- Guards two upright thrusters on each side of an underwater vehicle, and serves as its carrying rail.
- Datum: outer face of the vertical side plate, x = 0 outwards; y = 0 midway between the thrusters.
- Thruster axes at x = 51, y = ±122. Their ducts reach a radius of 48.5 mm, and 50.3 mm at the corners of four ribs. Each is held to the side plate by a foot 27.4 mm wide.
- The thrusters are already fitted when the guard is lowered over them.
- Fixed by M4 screws to four angle brackets, with holes at x = 11 and y = −196, −67, 67 and 220.
- Load: 150 N upwards at x = 114, y = 0, from lifting the laden vehicle. Knocks against hulls.
- No more than 150 mm out from the side plate.
- Sea water and sun; 480 a year, port and starboard together.

Knocks and salt water call for a material that springs back and cannot corrode: HDPE, routed from 12 mm sheet. The sheet must be black: its carbon black keeps the sun from making it brittle. Both faces are alike, so the same piece turned over fits the other side.

Round openings of 51.5 mm radius clear the ducts' ribs by 1 to 2 mm. Towards the side plate each opens into a 68 mm mouth, which lets the guard drop past the thruster's foot. A window between the ducts lightens the middle and leaves a rail to grip, bowed out to 122.5 mm.

The load then runs through two necks beside the ducts. Each takes 75 N at about 71 mm, or 5.3 N m. A neck of 17 × 12 mm has a modulus of 408 mm³, so it sees 13 MPa, about half of HDPE's yield of about 25. All edges of both faces are rounded to 1.5 mm for hands and ropes.

The model, in CadQuery:

```python
"""Guard wing. x = 0 is the vehicle's middle, and the side plate's outer face lies at x = 175; z = 0 is halfway through the sheet."""

import math

import cadquery as cq

SIDES = (1, -1)  # the thruster openings at +y and -y
CLEAR = {2: 2.4, 2.5: 2.9, 3: 3.4, 4: 4.5, 5: 5.5, 6: 6.6, 10: 10.2, 24: 24.2}  # clearance holes
PLATE = 10
PLATE_EDGE = 1.5
SIDE_IN = 165
SIDE_OUT = SIDE_IN + PLATE
WING_T = 12
WING_OUTLINE = [(SIDE_OUT, -210, 3), (289, -160, 42, -8.5), (289, 168, 25, -2), (SIDE_OUT, 235, 3)]
WING_NECK_Y = 55
WING_WINDOW = [(SIDE_IN, -38, 0), (212, -WING_NECK_Y, 30, -2), (281, -40, 8), (281, 40, 8, -2), (212, WING_NECK_Y, 30), (SIDE_IN, 38, 0)]
GUARD_AT, GUARD_R, GUARD_MOUTH = (226.5, 122), 51.5, 68
BRACKET_HOLE = 11
BRACKETS = [(-196, -1), (-67, 1), (67, 1), (220, -1)]  # y, and above or below the wing


def outline(corners):
    """A sheet through corners, each with its radius and the bow of the edge that follows it."""
    path = cq.Workplane("XY").moveTo(*corners[0][:2])
    for a, b in zip(corners, [*corners[1:], corners[0]]):
        if len(a) > 3 and a[3]:
            path = path.sagittaArc(b[:2], a[3])
        else:
            path = path.lineTo(*b[:2])
    sheet = path.close().extrude(WING_T / 2, both=True)
    for x, y, radius, *_ in corners:
        if radius:
            sheet = sheet.edges(cq.selectors.NearestToPointSelector((x, y, 0))).fillet(radius)
    return sheet


wing = outline(WING_OUTLINE).cut(outline(WING_WINDOW))

throat = math.sqrt(GUARD_R**2 - (GUARD_MOUTH / 2) ** 2)
for s in SIDES:
    opening = (
        cq.Workplane("XY", origin=(GUARD_AT[0], s * GUARD_AT[1], 0))
        .moveTo(-2 * GUARD_R, -GUARD_MOUTH / 2)
        .lineTo(-throat, -GUARD_MOUTH / 2)
        .threePointArc((GUARD_R, 0), (-throat, GUARD_MOUTH / 2))
        .lineTo(-2 * GUARD_R, GUARD_MOUTH / 2)
        .close()
        .extrude(WING_T, both=True)
    )
    wing = wing.cut(opening)


def at_mouth(edge):
    """Whether an upright edge is a corner of a guard's mouth or of the window's."""
    c = edge.Center()
    return abs(abs(abs(c.y) - GUARD_AT[1]) - GUARD_MOUTH / 2) < 0.01 or (abs(c.y) < GUARD_AT[1] / 2 and c.x < SIDE_OUT + 0.01)


wing = wing.edges("|Z").filter(at_mouth).fillet(3)
wing = wing.faces("|Z").edges().fillet(PLATE_EDGE)

holes = (
    cq.Workplane("XY")
    .pushPoints([(SIDE_OUT + BRACKET_HOLE, y) for y, _ in BRACKETS])
    .circle(CLEAR[4] / 2)
    .extrude(WING_T, both=True)
)

result = wing.cut(holes)
```
